The nut tightens two ferrules onto a 6 mm tube in an all-metal vacuum adapter. Datum: the outer end of the adapter's threaded body; plus is away from the chamber.

- Body: stainless, male 7/16-20 UNF from -0.5 to -7.3 mm. Its hexagon begins at -10.3 mm and must stay clear.
- Back ferrule: 9.6 mm outside; its rear slopes 15° from square, from +4.5 mm at the rim to +4.9 mm at 6.6 mm diameter. The nut must centre it.
- Motion: from finger-tight contact, 1.6 mm towards the chamber, with up to 15 N·m and 9 kN of thrust. It must undo again after baking.
- Tube: 6.0 mm, entering from outside.
- Flange screws pass alongside, outside a 20 mm circle.
- Metric open spanner; -196 to 300 °C; air side.
- 2,000 a year, with no forging tools.

Stock 14 mm hexagon bar gives the spanner flats and leaves 1.4 mm of wall outside the thread. With its corners turned to 15.6 mm, the nut clears the flange screws by 2.2 mm.

The thread is 7.5 mm long; the body reaches 6.9 mm into it when tight. Then 5.0 mm engages at full depth. Counting half the pitch cylinder, 9 kN gives 111 MPa in shear, well inside cold-drawn 304.

Beyond the thread, a 9.8 mm bore centres the ferrule within 0.1 mm. The shoulder has the ferrule's own 15° slope, so they meet over the whole rear face and the thrust also presses inward. The end wall is 2.4 mm thick at the 6.1 mm tube hole, including a 0.5 mm chamfer that guides the tube.

The collar is turned first, then thread, shoulder and hole in one chucking, so the push stays in line. Silver inside keeps stainless from seizing on stainless.

The model, in FreeCAD:

```python
"""Nut. Threaded mouth on z = 0."""

import math

import FreeCAD as App
import Part
from FreeCAD import Vector


def run(d1, d2, angle):
    """Length of a cone from diameter d1 to d2, its side at this angle to the axis."""
    return abs(d2 - d1) / 2 / math.tan(math.radians(angle))


TUBE_BORE = 6.1
THREAD_D = 11.11
HEX_CHAMFER_ANGLE = 60
DRIVE_ANGLE = 75  # back ferrule's rear and the nut's shoulder
NUT_AF, NUT_CORNER_D, NUT_L = 14, 15.6, 12.7
COLLAR_D, COLLAR_L, COLLAR_FILLET = 13.6, 2.8, 0.5
NUT_WALL, ENTRY_CHAMFER = 2.4, 0.5
NUT_BORE, NUT_THREAD_L, NUT_MOUTH_D = 9.8, 7.5, 11.5
NUT_CHAMFER = run(COLLAR_D, NUT_CORNER_D, HEX_CHAMFER_ANGLE)
SHOULDER_Z = NUT_L - NUT_WALL
CHAMBER_Z = SHOULDER_Z - run(TUBE_BORE, NUT_BORE, DRIVE_ANGLE)


def turned(points):
    """Solid turned about Z from the (diameter, z) pairs of its outline."""
    outline = [Vector(0, d / 2, z) for d, z in points]
    face = Part.Face(Part.makePolygon(outline + outline[:1]))
    return face.revolve(Vector(0, 0, 0), Vector(0, 0, 1), 360)


hex_l = NUT_L - COLLAR_L

# Hexagon blank and collar
blank = turned([(0, 0), (COLLAR_D, 0), (NUT_CORNER_D, NUT_CHAMFER), (NUT_CORNER_D, hex_l - NUT_CHAMFER),
                (COLLAR_D, hex_l), (COLLAR_D, NUT_L), (0, NUT_L)])
collar_rim = [e for e in blank.Edges if e.BoundBox.ZMin > NUT_L - 0.01 and isinstance(e.Curve, Part.Circle)]
blank = blank.makeFillet(COLLAR_FILLET, collar_rim)

corner_r = NUT_AF / 2 / math.cos(math.radians(30))
corners = [Vector(corner_r * math.cos(math.radians(a)), corner_r * math.sin(math.radians(a)), 0)
           for a in range(0, 360, 60)]
hexagon = Part.Face(Part.makePolygon(corners + corners[:1])).extrude(Vector(0, 0, NUT_L))
nut = blank.common(hexagon)

# Thread, ferrule chamber, drive shoulder and tube bore with its entry chamfer
bore = turned([(0, 0), (NUT_MOUTH_D, 0), (THREAD_D, run(THREAD_D, NUT_MOUTH_D, 45)),
               (THREAD_D, NUT_THREAD_L), (NUT_BORE, NUT_THREAD_L), (NUT_BORE, CHAMBER_Z),
               (TUBE_BORE, SHOULDER_Z), (TUBE_BORE, NUT_L - ENTRY_CHAMFER),
               (TUBE_BORE + 2 * ENTRY_CHAMFER, NUT_L), (0, NUT_L)])

result = nut.cut(bore)
Part.show(result)
```
